- Lets a safety switch be tightened in a drone's wing skin without crushing it.
- The skin is foam, with a 17 mm hole square to a flat on its inner face. It is 6 mm thick at the hole's middle. Its outer face slopes by about 9°, down toward the nose and the wing tip; on that side the inner face follows it, 5 mm below, and dips under the flat. Datum: the plane 5 mm outside the flat, which lies 1 mm under the outer face at the hole's middle.
- The switch has an M8 neck and a body 14 mm across below it. It comes from inside. Its nut, 13 mm across flats, goes on from outside. The neck reaches 6 mm above the datum, and the nut is 4 mm high.
- The crew pulls a pin out of the switch by hand, straight outward; allow 50 N.
- The bush goes in from inside, before the wing is closed, and stays for good.
- Rain and fuel spray reach the outer face.
- 200 a year.

Foam creeps under a nut, so the clamping force must run through something solid. The bush is a plug through the skin, and the switch's shoulder and nut grip only its two ends.

The plug is 16.7 mm across, which leaves 0.15 mm all round for glue, and ends at the datum. That is 1 mm under the skin's outer face at the middle and 2.3 mm under it at the high edge; at the low edge the plug stands 0.4 mm proud. It is wider than the nut's 15 mm corners. The bore is 8.4 mm for the M8 neck.

Inside, a flange 24 mm across and 2 mm thick lies against the skin. Toward the nose and the wing tip the foam's dip would reach up to 1.1 mm into the flange's place and hold it off the flat. So I ask the shell's designer to carry the flat on through the dip, 25 mm across about the hole, and to shape it in the mould, which saves a cut in every wing. This takes away up to 1.2 mm of foam and leaves the skin 5 − 1.2 = 3.8 mm thick at its thinnest. The flange then bears all round, with 0.5 mm to spare at its rim. The crew's pull presses it onto the foam over π/4 × (24² − 17²) = 225 mm², or 0.22 MPa at 50 N, so the glue is not the only hold.

For 200 small rings a year I use sintered nylon. It needs no tool and can share a bed with other small pieces.

The part in build123d (millimetres):

```python
"""Switch bush. Glued into the top skin, so that the pin switch's nut clamps no foam."""

from build123d import *

SKIN = 5
BOND = 0.15
SEAT_D = 17
BUSH_FLANGE = (24, 2)


def barrel(d, a, b, mode=Mode.ADD):
    """A round boss from point a to point b."""
    a, b = Vector(a), Vector(b)
    with BuildSketch(Plane(a, z_dir=b - a)) as circle:
        Circle(d / 2)
    extrude(circle.sketch, (b - a).length, mode=mode)


def bore(d, a, b):
    barrel(d, a, b, Mode.SUBTRACT)


across, thick = BUSH_FLANGE
with BuildPart() as bush:
    barrel(SEAT_D - 2 * BOND, (0, 0, -SKIN), (0, 0, 0))
    barrel(across, (0, 0, -SKIN - thick), (0, 0, -SKIN))
    bore(8.4, (0, 0, -SKIN - thick), (0, 0, 0))

result = bush.part
```
